This part carries a vacuum cup at its front end and slides through a fixed guide, pushed out by a spring around it. z = 0 is its seat in the cup's aluminium adapter; z runs to the rear.

Requirements:

- Adapter: a socket tapped M8 x 1, 15 mm deep and drilled 18 mm, below a flat seat; joint tightened to 10 N m.
- Sleeve: 12.1 mm bore, surrounds it from z = 0 to 81.5.
- Guide: greased brass bore of 12.03 mm; its front edge is at z = 156.5 with the cup out and at 81.5 with it in.
- Rear end at z = 198: takes an M8 x 12 screw over a 1.6 mm washer, tightened to 14 N m before the rod goes into the adapter.
- Stop cushion: polyurethane ring, 11.5 mm bore, 4 mm thick, stretched onto the rod from z = 194 to 198, between the guide's rear end and the washer when the cup is out.
- Pull: 300 N. Sideways knock: 100 N, 73 mm in front of z = 0.
- It must enter guide and sleeve without scoring them.
- Yearly need: 2,000.

Shaft sold hardened, ground to h6 and chromed already has the running surface, so only the ends and two flats are cut. It stays solid. The knock bends it with 100 N × 229.5 mm = 23 N m at the guide, which is 135 MPa in a 12 mm section.

The front end is an M8 x 1 stub, 12 mm long, with a 6.6 mm relief so that the shoulder seats fully. The shoulder keeps 52 mm² on the aluminium: 10 N m clamps about 6.2 kN, or 120 MPa. A shallow lead, 0.3 mm over 1 mm of length, guides it into the bores without shaving the seat.

The stop screw needs 14 N m, so the rod must be held. Two flats 10 mm apart are centred at z = 16. In use they stay inside the sleeve and never reach the guide, so they cannot wear its bore. The rear hole is tapped 16 mm deep; the screw enters 10.4 mm.

The model, in FreeCAD:

```python
"""Rod."""

import math
import FreeCAD as App
import Part
from FreeCAD import Vector

EDGE = 0.3  # broken edges and small lead-ins
POCKET_DEEP = 5
SPRING_FITTED = 153
GUIDE_L = 36
CUSHION_T = 4
STOP_D = 8
STOP_PITCH = 1.25
ROD_D = 12
ROD_L = POCKET_DEEP + SPRING_FITTED + GUIDE_L + CUSHION_T
ROD_LEAD = 1  # leads it through the guide and into the sleeve
STUB_D, STUB_PITCH, STUB_L = 8, 1, 12  # M8 x 1, ISO 261
STUB_RELIEF_D, STUB_RELIEF_W, STUB_RELIEF_R = 6.6, 2, 0.5
FLATS_AF, FLATS_L, FLATS_Z, FLATS_R = 10, 8, 16, 4  # hold the rod while the stop screw is tightened; they lie inside the sleeve
STOP_TAP_DEEP, STOP_DRILL_DEEP = 16, 22


def lead(pitch):
    """Chamfer at a thread's start, to just below its root."""
    return round(0.65 * pitch, 1)


def drill_point(d, angle=140):
    return d / 2 / math.tan(math.radians(angle / 2))


def threaded_end(d, pitch, length, relief_d, relief_w, relief_r):
    """Corners (r, z, fillet) of a stud that hangs from z = 0, from its tip on the axis to the root of its relief."""
    start, flank = lead(pitch), (d - relief_d) / 2
    return [(0, -length, 0), (d / 2 - start, -length, 0), (d / 2, start - length, 0), (d / 2, -relief_w, 0),
            (relief_d / 2, flank - relief_w, relief_r), (relief_d / 2, 0, relief_r)]


def tapped_hole(d, pitch, mouth, tap_deep, drill_deep):
    """Corners (r, z) of a blind tapped hole that goes down the axis from z = mouth."""
    core = (d - pitch) / 2
    return [(0, mouth), (0, mouth - drill_deep - drill_point(2 * core)), (core, mouth - drill_deep), (core, mouth - tap_deep), (d / 2, mouth - tap_deep), (d / 2, mouth)]


def rounded_section(corners):
    """A half section in the XZ plane from corners (r, z) or (r, z, fillet); the last corner is sharp."""
    points = [Vector(c[0], 0, c[1]) for c in corners]
    edges, last = [], points[-1]
    for i, (p, corner) in enumerate(zip(points, corners)):
        if any(corner[2:]):
            radius = corner[2]
            u = (points[i - 1] - p).normalize()
            v = (points[i + 1] - p).normalize()
            half = u.getAngle(v) / 2
            setback = radius / math.tan(half)
            start, end = p + u * setback, p + v * setback
            middle = p + (u + v).normalize() * (radius / math.sin(half) - radius)
            edges.append(Part.LineSegment(last, start).toShape())
            edges.append(Part.Arc(start, middle, end).toShape())
            last = end
        else:
            edges.append(Part.LineSegment(last, p).toShape())
            last = p
    return Part.Face(Part.Wire(edges))


def slot(x, y, z, length, radius):
    """An upright slot in the plane at x, centred on (y, z), with length between its arcs' centres."""
    low, high = z - length / 2, z + length / 2
    a, b = Vector(x, y - radius, low), Vector(x, y - radius, high)
    c, d = Vector(x, y + radius, high), Vector(x, y + radius, low)
    return Part.Face(Part.Wire([
        Part.LineSegment(a, b).toShape(),
        Part.Arc(b, Vector(x, y, high + radius), c).toShape(),
        Part.LineSegment(c, d).toShape(),
        Part.Arc(d, Vector(x, y, low - radius), a).toShape(),
    ]))


r = ROD_D / 2
turned = rounded_section([*threaded_end(STUB_D, STUB_PITCH, STUB_L, STUB_RELIEF_D, STUB_RELIEF_W, STUB_RELIEF_R),
                          (r - EDGE, 0), (r, ROD_LEAD), (r, ROD_L - EDGE), (r - EDGE, ROD_L), (0, ROD_L)])
rod = turned.revolve(Vector(0, 0, 0), Vector(0, 0, 1), 360)

# the stop screw's hole
hole = rounded_section(tapped_hole(STOP_D, STOP_PITCH, ROD_L, STOP_TAP_DEEP, STOP_DRILL_DEEP))
rod = rod.cut(hole.revolve(Vector(0, 0, 0), Vector(0, 0, 1), 360))

# spanner flats
for side in (-1, 1):
    flat = slot(-r, side * (FLATS_AF / 2 + FLATS_R), FLATS_Z, FLATS_L, FLATS_R)
    rod = rod.cut(flat.extrude(Vector(2 * r, 0, 0)))

result = rod
Part.show(result)
```
